Design a roller that keeps an 8.3 mm wire rope in line above a climbing hoist. It turns on a fixed stainless sleeve, 13.8 mm in diameter and 49 mm long, between two steel head plates, which are welded to a 50 mm square tube and so stand nominally 50 mm apart. A shim ring, 17 mm outside and nominally 0.5 mm thick, fills the gap at each end of the sleeve and stops the roller endways. The rope's centre runs 22 mm from the roller's axis, midway between the plates, and an identical roller faces it from the other side, 44 mm away axis to axis; a tube end lies 23 mm below the axis. Expect up to 260 N sideways, rope speed 8.8 m/min, rain and paint dust, no greasing. The yearly need is 360, of which 120 fill a third place between the plates where no rope runs.

Running dry on stainless and sparing the rope both point to acetal, turned from rod. The bore is 14 mm, 0.2 mm over the sleeve, and the body is 48.2 mm long, so it has 0.8 mm of end play. Pressure in the bore is 260 N / (14 x 48.2) = 0.4 MPa, which plain acetal carries easily at this speed.

The outside is 42 mm, so two facing rollers leave a 2 mm gap that the rope can't enter. A 90 degree V-groove runs down to a 35 mm root with a 4 mm flat. The rope has 0.35 mm to that flat, so it is held both ways by the pair without being pinched. The corners of the bore and the rim are chamfered 0.5 mm.

The model, in FreeCAD:

```python
"""Rope guide. Two face each other, so their V-grooves hold the rope both ways."""

import FreeCAD as App
import Part
from FreeCAD import Vector

TUBE_50 = {"type": "box", "w": 50, "h": 50, "wall": 3, "r": 5}
HEAD_HALF = TUBE_50["w"] / 2
SHIM = 0.5  # chosen on assembly to fill the gap between the head plates, which follows the tube's rolled width
GUIDE_BORE, GUIDE_WIDTH = 14, 2 * (HEAD_HALF - SHIM)


def turned(profile):
    """Revolves a closed (radius, z) profile about Z."""
    points = [Vector(r, 0, z) for r, z in profile]
    face = Part.Face(Part.makePolygon(points + points[:1]))
    return face.revolve(Vector(0, 0, 0), Vector(0, 0, 1), 360)


bore, side = GUIDE_BORE / 2, GUIDE_WIDTH / 2 - 0.4
half = [(bore, side - 0.5), (bore + 0.5, side), (20.5, side), (21, side - 0.5), (21, 5.5), (17.5, 2)]
piece = turned(half + [(r, -z) for r, z in half[::-1]])

result = piece
Part.show(result)
```
